A servo needs 15,000 a year of its first reduction gear, which takes the motor's drive and passes it on. Datum: floor of the gear pocket, z up.

It turns on a fixed 1.2 pin. The pin stands in a post 2.4 across whose top is at z = 1.0, and the gear rests on that post. The pocket's radius is 3.95.

The motor pinion, 4.425 away, has 10 teeth, module 0.15, shift +0.4, with its top at z = 0.7. The driven wheel, 5.4 away, has 57 teeth, module 0.15, shift -0.3, between z = 1.8 and 2.4. Both are 20° involutes; backlash is 0.05 and 0.04. Another gear on the same pin rests on this one at z = 2.5.

The ratios are 4.9 and 3.8. Speed reaches 8,160 rpm and torque 14.5 mN m at peak, in grease. Play on the pin doesn't matter to the servo's accuracy.

The post stands where a normal hub would be, so the hub becomes a bell: 3.6 across, bored 2.6 and 0.9 deep. It clears the post by 0.1 a side. The bell's floor runs on the post and keeps the wheel 0.1 off the pocket.

The ratios give a wheel of 49 teeth and a pinion of 15. The wheel is 7.53 across and 0.6 thick, level with the top of the motor pinion. The bell ends 0.2 below the driven wheel, and the small pinion carries on to 2.4 over all.

Wheel, bell and pinion are one piece, moulded in 16MnCr5 powder and sintered, because a hob can't run out against the bell. The bore is reamed true to the teeth before case-hardening. At 1.23 it runs free on the pin, which suits the speed, and it guides the gear over 1.4 mm.

The model, in FreeCAD:

```python
"""First gear. Here z = 0 is the wheel's underside, 0.1 above the floor of the gear pocket."""

import math
import FreeCAD as App
import Part
from FreeCAD import Vector

STAGES = [(0.15, 10, 49, 0.4, 1, 0.05), (0.15, 15, 57, 0.3, 0.9, 0.04), (0.2, 11, 43, 0.4, 0.8, 0.02), (0.3, 10, 32, 0.4, 0.8, 0.01)]
PRESSURE_ANGLE = 20
PINION_ADDENDUM, WHEEL_DEDENDUM, TIP_CLEARANCE, ROOT_ROUND = 0.9, 1.25, 0.25, 0.4  # in modules
MIDDLE_PIN_D = 1.2
SHORT_PIN_D = 1
PIN_LEAD_IN = 0.1
GEAR_BORES = (MIDDLE_PIN_D + 0.03, SHORT_PIN_D, MIDDLE_PIN_D)  # H7; the fast gear runs freer, since its play doesn't reach the output
WHEEL_FACES = (0.6, 0.6, 1.3)
GEAR_LENGTHS = (2.4, 2.1, 3.9)
BELL_D, BELL_H, BELL_BORE, BELL_DEPTH = 3.6, 1.5, 2.6, 0.9  # the first gear's hub, which reaches down over the middle pin's post


def polar(radius, degrees):
    return Vector(radius * math.cos(math.radians(degrees)), radius * math.sin(math.radians(degrees)), 0)


def radius_arc(start, end, radius):
    """The short arc from start to end, which bulges to the left if radius is positive, else to the right."""
    chord = end - start
    sagitta = abs(radius) - math.sqrt(radius**2 - (chord.Length / 2)**2)
    left = Vector(-chord.y, chord.x, 0).normalize()
    middle = (start + end) * 0.5 + left * math.copysign(sagitta, radius)
    return Part.Arc(start, middle, end).toShape()


def tip_radius(module, teeth, shift, addendum):
    return module * (teeth / 2 + shift + addendum)


def gear_face(module, teeth, shift, addendum, dedendum, backlash, turn=0):
    """Involute spur teeth, one of them centred on the angle turn. Each flank runs into the root by a round, without a corner."""
    alpha, pitch, round_r = math.radians(PRESSURE_ANGLE), 360 / teeth, ROOT_ROUND * module
    base, tip, root = module * teeth / 2 * math.cos(alpha), tip_radius(module, teeth, shift, addendum), module * (teeth / 2 + shift - dedendum)
    base_half = (math.pi / 2 + 2 * shift * math.tan(alpha) - backlash / 2 / module) / teeth + math.tan(alpha) - alpha

    def involute(roll):
        """Radius and half the tooth's angle, where so much has rolled off the base circle."""
        return math.hypot(base, roll), math.degrees(base_half - roll / base + math.atan(roll / base))

    centre_roll, tip_roll = (math.sqrt(max(r**2 - base**2, 0)) for r in (root + round_r, tip))
    start = max(centre_roll - round_r, 0)
    flank = [involute(start + (tip_roll - start) * share) for share in (0, 0.35, 0.55, 0.8, 1)]
    if start:
        foot, root_half = flank[0], involute(centre_roll)[1] + math.degrees(round_r / base)
    else:  # radial under the base circle
        foot, root_half = (math.sqrt(root**2 + 2 * root * round_r), flank[0][1]), flank[0][1] + math.degrees(math.asin(round_r / (root + round_r)))
    sides = []
    for side in (-1, 1):
        edges = [radius_arc(polar(root, side * root_half), polar(foot[0], side * foot[1]), -side * round_r)]
        if not start:
            edges.append(Part.LineSegment(*[polar(r, side * half) for r, half in (foot, flank[0])]).toShape())
        for arc in (flank[:3], flank[2:]):
            edges.append(Part.Arc(*[polar(r, side * half) for r, half in arc]).toShape())
        sides.append(edges)
    tip_line = Part.LineSegment(polar(tip, -flank[-1][1]), polar(tip, flank[-1][1])).toShape()
    root_line = Part.LineSegment(polar(root, root_half), polar(root, pitch - root_half)).toShape()
    tooth = sides[0] + [tip_line] + sides[1][::-1] + [root_line]  # in order around the gear
    return Part.Face(Part.Wire([edge.rotated(Vector(0, 0, 0), Vector(0, 0, 1), turn + k * pitch) for k in range(teeth) for edge in tooth]))


def pinion_face(stage):
    """Turned to mesh with its wheel, which lies along x."""
    module, teeth, wheel, shift, addendum, backlash = STAGES[stage]
    return gear_face(module, teeth, shift, PINION_ADDENDUM, addendum + TIP_CLEARANCE, backlash, 0 if wheel % 2 else 180 / teeth)


def wheel_face(stage):
    module, _, teeth, shift, addendum, backlash = STAGES[stage]
    return gear_face(module, teeth, -shift, addendum, WHEEL_DEDENDUM, backlash)


def lead_in_ring(radius, z, size):
    """What a 45 degree chamfer takes off the tips of teeth that end at z."""
    corners = [Vector(radius - 2 * size, 0, z + size), Vector(radius + size, 0, z - 2 * size), Vector(radius + size, 0, z + size)]
    profile = Part.Face(Part.makePolygon(corners + corners[:1]))
    return profile.revolve(Vector(0, 0, 0), Vector(0, 0, 1), 360)


def pinion_lead_in(stage, z):
    module, teeth, _, shift, *_ = STAGES[stage]
    return lead_in_ring(tip_radius(module, teeth, shift, PINION_ADDENDUM), z, module / 2)


def gear_mouth(index, floor):
    """What is hollow under a compound gear's bore: the pin's lead-in, over a bell if floor is its depth."""
    mouth = Part.makeCone(GEAR_BORES[index] / 2 + PIN_LEAD_IN, GEAR_BORES[index] / 2, PIN_LEAD_IN, Vector(0, 0, floor))
    if floor:
        mouth = mouth.fuse(Part.makeCylinder(BELL_BORE / 2, floor))
    return mouth


index = 0
bore = GEAR_BORES[index]
floor = BELL_DEPTH

pinion = pinion_face(index + 1).extrude(Vector(0, 0, GEAR_LENGTHS[index]))
pinion = pinion.cut(pinion_lead_in(index + 1, GEAR_LENGTHS[index]))
wheel = wheel_face(index).extrude(Vector(0, 0, WHEEL_FACES[index]))
bell = Part.makeCylinder(BELL_D / 2, BELL_H)

gear = wheel.multiFuse([bell, pinion]).removeSplitter()
gear = gear.cut(gear_mouth(index, floor))
gear = gear.cut(Part.makeCylinder(bore / 2, GEAR_LENGTHS[index] + 2, Vector(0, 0, -1)))

result = gear
Part.show(result)
```
